A soft gripper finger hangs from this housing, which is fixed to a bracket and sits beside its twin at 31 mm pitch. Taking heights from the housing's underside and depths from the bracket's front face, the 3.5 mm thick bracket wall has a tongue 22 mm wide up to 7 mm, M3 through threads 15 mm apart at 28.5 mm, an overhang from 33 mm, and a groove 26 mm wide and 2.1 mm deep from 8 to 11.5 mm, which takes the near edge of the finger's flange; the finger's neck is 8 mm high, 21.2 mm wide at the bracket and narrows 10° a side over 19 mm, under a flange 3 mm thick and 1.5 mm proud. On the flange sits a plug 24.6 mm wide and 10.5 mm high, from 0.2 to 23.5 mm deep, with a 7.8 mm boss 2 mm long at a height of 16.5 mm and, reaching down into the neck to 3 mm, a spigot 0.4 mm a side larger than the neck's bore; the finger pushes down with 26 N and outward with 7.9 N at 40 mm below, and 1,600 housings are needed a year.

The finger's flange is wider than its neck, so the housing is open toward the bracket and finger and plug slide in together. I mill it from 6061-T6, then polish and anodise it.

The body is 28.5 mm wide, which leaves 2.5 mm to its twin, and 23.5 mm high. Its floor is 8 mm thick, with a wedge-shaped window for the neck. The window flares in its first 2 mm, so the rubber goes in freely and is gripped only near the end. Above it a slot reaches 2.4 mm past the neck, 0.9 mm more than the flange, since the plug spreads the rubber. Two lugs stand either side of the bracket's tongue with 0.1 mm of play.

An ear 4.5 mm thick rises to 32.7 mm, just under the overhang. Its counterbores leave 1.6 mm under the heads, so an M3 × 5 screw fills 3.4 mm of the bracket's thread. The outward push bends the ear with about 0.5 N·m, only some 10 MPa across the counterbores. An 8 mm hole passes the boss.

The part in build123d (millimetres):

```python
"""Cup: the finger's housing. z is the height from its underside; y starts at the bracket's back face, 3.5 mm behind the front face."""

from math import cos, radians, tan
from build123d import *

EDGE_BREAK = 0.3
DRILL_POINT = 140
NECK_W = 21.2
NECK_Y = 22.5
NECK_H = 8
NECK_TAPER = 10
NECK_R = 3.5
WALL_T = 3.5
TONGUE_W = 22
TONGUE_H = 7
EAR_SCREW_PITCH = 15
EAR_SCREW_Z = 28.5
CUP_W, CUP_Y, CUP_H, CUP_WALL, CUP_R, CUP_EDGE_R = 28.5, 29, 23.5, 2, 3, 1
EAR_Y, EAR_H, EAR_R = 8, 32.7, 5
EAR_EDGE_Z = 24.5  # the ear's rounded edge stops above the cup's body
EAR_HOLE_D, EAR_SINK_D, EAR_SINK_L = 3.4, 5.8, 2.9
LUG_PLAY, LUG_R = 0.1, 1.3
PORT_Z, PORT_HOLE_D = 16.5, 8
ROOM_W, ROOM_Y, ROOM_TOP, ROOM_R = 25, CUP_Y - CUP_WALL, CUP_H - CUP_WALL, 3.5
RIM_SLOT_OUT, RIM_SLOT_H = 2.4, 3.5  # room for the rim as the spigot spreads it
FLARE_L = 2  # the window's lead-in


def outline(corners):
    """A face through (u, v) or (u, v, corner radius)."""
    with BuildSketch() as sketch:
        with BuildLine():
            Polyline([c[:2] for c in corners], close=True)
        make_face()
        for u, v, *radius in corners:
            if radius and radius[0]:
                fillet(sketch.vertices().sort_by_distance((u, v, 0))[0], radius[0])
    face = sketch.face()
    return face if face.normal_at().Z > 0 else -face


def both_sides(corners):
    """The corners of a right half, followed by their mirror images."""
    return [*corners, *((-u, *rest) for u, *rest in reversed(corners))]


def front(y):
    """The plane of x and z at that y; it looks toward -y."""
    return Plane.XZ.offset(-y)


def drilled(mouth, into, d, depth, point=True):
    """The room that a drill takes out."""
    tip = depth + point * d / 2 / tan(radians(DRILL_POINT / 2))
    with BuildPart() as hole:
        revolve(Plane.XZ * outline([(0, 0), (d / 2, 0), (d / 2, depth), (0, tip)]), Axis.Z)
    return Plane(mouth, z_dir=into) * hole.part


def lead_in(mouth, into, d, size=EDGE_BREAK):
    """The 90 degree chamfer at a hole's mouth."""
    return Solid.make_cone(d / 2 + size, d / 2 - size, 2 * size, Plane(mouth, z_dir=into))


def neck_corner(y, radius, grow=0):
    """A corner at that y on the neck's flank, or so far outside it."""
    return NECK_W / 2 - (y - WALL_T) * tan(radians(NECK_TAPER)) + grow / cos(radians(NECK_TAPER)), y, radius


def cup_face(height, radius, foot=0):
    """The cup's body or its ear, seen from outside."""
    return outline(both_sides([(CUP_W / 2, foot), (CUP_W / 2, height, radius)]))


def cup_bed(past=10):
    """Where the bracket's wall lies in the cup, drawn on past the cup's edges."""
    x, z = TONGUE_W / 2 + LUG_PLAY, TONGUE_H - LUG_PLAY
    return outline(both_sides([(x, -past), (x, z, LUG_R), (CUP_W / 2 + past, z), (CUP_W / 2 + past, EAR_H + past)]))


def cup_room():
    return outline(both_sides([(ROOM_W / 2, NECK_H, ROOM_R), (ROOM_W / 2, ROOM_TOP, ROOM_R)]))


def cup_window(open_y=0):
    """The wedge that takes the finger's neck; it flares to the width between the lugs, which the spread neck passes freely."""
    x = TONGUE_W / 2 + LUG_PLAY
    return outline(both_sides([(x, open_y), (x, WALL_T, NECK_R), neck_corner(WALL_T + FLARE_L, NECK_R), neck_corner(NECK_Y, NECK_R)]))


def rim_slot(open_y=0):
    entry = neck_corner(WALL_T, NECK_R + RIM_SLOT_OUT, RIM_SLOT_OUT)
    return outline(both_sides([(entry[0], open_y), entry, neck_corner(NECK_Y + RIM_SLOT_OUT, NECK_R + RIM_SLOT_OUT, RIM_SLOT_OUT)]))


EAR_SCREWS = [(x * EAR_SCREW_PITCH / 2, EAR_SCREW_Z) for x in (-1, 1)]

with BuildPart() as cup:
    extrude(front(CUP_Y) * cup_face(CUP_H, CUP_R), CUP_Y - WALL_T)
    fillet(cup.faces().sort_by(Axis.Y)[-1].edges().sort_by(Axis.Z)[1:], CUP_R - 0.01)  # ball corners
    # Ear
    extrude(front(EAR_Y) * cup_face(EAR_EDGE_Z, 0), EAR_Y)
    with BuildPart() as ear:
        extrude(front(EAR_Y) * cup_face(EAR_H, EAR_R, EAR_EDGE_Z), EAR_Y)
        fillet(ear.faces().sort_by(Axis.Y)[-1].edges().sort_by(Axis.Z)[1:], CUP_EDGE_R)
    fillet(cup.faces().sort_by(Axis.Z)[0].edges().sort_by(Axis.Y)[1:], CUP_EDGE_R)
    # The bracket's bed leaves two lugs, which take its tongue between them
    extrude(front(WALL_T) * cup_bed(), WALL_T, mode=Mode.SUBTRACT)
    # Room for the plug, window for the finger's neck, slot for its rim
    extrude(front(ROOM_Y) * cup_room(), ROOM_Y, mode=Mode.SUBTRACT)
    fillet(cup.faces().sort_by_distance((0, WALL_T, EAR_SCREW_Z))[0].inner_wires()[0].edges(), CUP_EDGE_R)
    extrude(cup_window(), NECK_H, mode=Mode.SUBTRACT)
    extrude(Plane.XY.offset(NECK_H) * rim_slot(), RIM_SLOT_H, mode=Mode.SUBTRACT)
    add(drilled((0, CUP_Y, PORT_Z), (0, -1, 0), PORT_HOLE_D, CUP_WALL), mode=Mode.SUBTRACT)
    add(lead_in((0, CUP_Y, PORT_Z), (0, -1, 0), PORT_HOLE_D), mode=Mode.SUBTRACT)
    for x, z in EAR_SCREWS:
        add(drilled((x, EAR_Y, z), (0, -1, 0), EAR_HOLE_D, EAR_Y), mode=Mode.SUBTRACT)
        add(drilled((x, EAR_Y, z), (0, -1, 0), EAR_SINK_D, EAR_SINK_L, point=False), mode=Mode.SUBTRACT)

result = cup.part
```
